- Clamps the outer ring of a servo motor's front bearing into its aluminium flange, against 80 N along the shaft toward the motor's inside.
- Datum: the bearing's rear face, on the shaft's axis.
- Bearing: 35 outside. Its ring offers a flat face from 30.5 to 34.4 across; inside that is a rubber seal set 0.15 deep, then the turning inner ring.
- The flange's face lies 0.15 in front of the datum, so the bearing stands proud.
- M3 screws come through the flange from the front, on a 48 circle at 30, 150 and 270°. They reach 3 behind the datum, and no tool can get behind them. They are tightened to only 0.45 N m, so that they don't overbend what they clamp.
- Shaft collar 20 across turns in the middle.
- Room: 57.6 across, and 6 deep before the windings.
- One per motor, 6,000 a year.

With no tool access from behind, the ring has to be its own nut. It is 3 mm thick, which gives each M3 thread six turns, and the screws end flush with its back. That leaves 3 mm of air to the windings.

C45 holds these short threads better than soft sheet. The ring is a plain flat blank from a compound die, then drilled and tapped in a jig.

The 30 mm bore covers the whole flat face of the bearing's outer ring. It overlaps the seal's edge by only 0.25 mm, where the seal is set back, and clears the turning collar by 5 mm all round. The 56 mm outside leaves 4 mm of steel from the screw circle to the edge and fits the 57.6 mm room.

Because the bearing stands 0.15 mm proud, the ring meets it first, and the screws' force goes into the bearing.

The model, in FreeCAD:

```python
"""Bearing retainer. z = 0 is its back, toward the windings; its front, z = 3, lies on the bearing's rear face, the brief's datum."""

import math
import FreeCAD as App
import Part
from FreeCAD import Vector

RETAINER_PCD, RETAINER_ANGLE = 48, 30
RETAINER_D, RETAINER_BORE, RETAINER_T = 56, 30, 3


def polar(radius, angle):
    return radius * math.cos(math.radians(angle)), radius * math.sin(math.radians(angle))


def bolt_circle(pcd, count, first=0):
    return [polar(pcd / 2, first + 360 * i / count) for i in range(count)]


RETAINER_SCREWS = bolt_circle(RETAINER_PCD, 3, RETAINER_ANGLE)

retainer = Part.makeCylinder(RETAINER_D / 2, RETAINER_T)
retainer = retainer.cut(Part.makeCylinder(RETAINER_BORE / 2, RETAINER_T))
for x, y in RETAINER_SCREWS:
    retainer = retainer.cut(Part.makeCylinder(3 / 2, RETAINER_T, Vector(x, y, 0)))  # M3

result = retainer
Part.show(result)
```
